The wings of a small aircraft sit on a tube that passes crosswise through the fuselage in a sleeve. Two of these parts, one 26 mm either side of the centre plane, hang the fuselage on that sleeve.

Requirements (x aft from the nose, z up from the fuselage's axis):

- Sleeve: 11 mm outside diameter, axis at x = 323, z = 7. It is pushed in from the side.
- Main bulkhead at x = 308–310, with a crossbar from z = -11 to 4 that may be slotted.
- Rear bulkhead at x = 425–427, with a crossbar from z = -11 to 0, likewise.
- Load: 35 N vertically at the sleeve on each part, half of the aircraft's 70 N at 6 g.
- Low mass; 120 a year.

A vertical force between a sleeve and two upright plates calls for a web in the same plane. I cut it from 1.5 mm birch plywood by laser, and one outline serves both sides.

It is 30 mm high round the sleeve, from z = -11 to 19, and slopes down to 11 mm at the rear bulkhead, where the load is small. The hole is 11.1 mm, which leaves 0.05 mm all round for glue, with at least 6.4 mm of wood about it. The sleeve bears with 35 / (11 x 1.5) = 2.1 MPa.

Tabs 5 mm high pass through both crossbars and set the height before the glue cures. At the front the plate also butts on the bar's full 15 mm, so the joint sees about 35 / (15 x 1.5) = 1.6 MPa in shear. A window behind the sleeve leaves rails about 5 mm wide and takes out wood that does little.

CAD program (build123d, mm):

```python
"""Side frame. Hangs the pod on the joiner's sleeve.
Drawn flat: x runs aft from the nose, y is the height over the fuselage's axis (z in the brief), and z is the plate's thickness."""

from build123d import *

PLY = 1.5
BULKHEAD = 2
JOINER_X = 323
JOINER_Z = 7
SLEEVE = (11, 0.45)
MAIN_X = 308
REAR_X = 425
SIDE_TAB = (-8, -3)
BAR_EDGE = 3
SIDE_TOP = 12


def rounded(points, radius=0):
    """A face through these corners."""
    area = sum(a[0] * b[1] - a[1] * b[0] for a, b in zip(points, [*points[1:], points[0]]))
    face = Face(Wire.make_polygon(points if area > 0 else points[::-1]))
    return face.fillet_2d(radius, face.vertices()) if radius else face


def oblong(x0, x1, y0, y1, radius=0):
    return rounded([(x0, y0), (x1, y0), (x1, y1), (x0, y1)], radius)


start, low, top = MAIN_X + BULKHEAD, SIDE_TAB[0] - BAR_EDGE, JOINER_Z + SIDE_TOP
with BuildPart() as frame:
    with BuildSketch():
        add(rounded([(start, low), (REAR_X, low), (REAR_X, 0), (JOINER_X + 10, top), (start, top)]))
        add(oblong(MAIN_X, REAR_X + BULKHEAD, *SIDE_TAB))
        add(rounded([(JOINER_X + 13, low + 5), (REAR_X - 22, low + 5), (REAR_X - 22, -0.5), (JOINER_X + 13, top - 6)], 2.5), mode=Mode.SUBTRACT)
        with Locations((JOINER_X, JOINER_Z)):
            Circle(SLEEVE[0] / 2 + 0.05, mode=Mode.SUBTRACT)
    extrude(amount=PLY)

result = frame.part
```
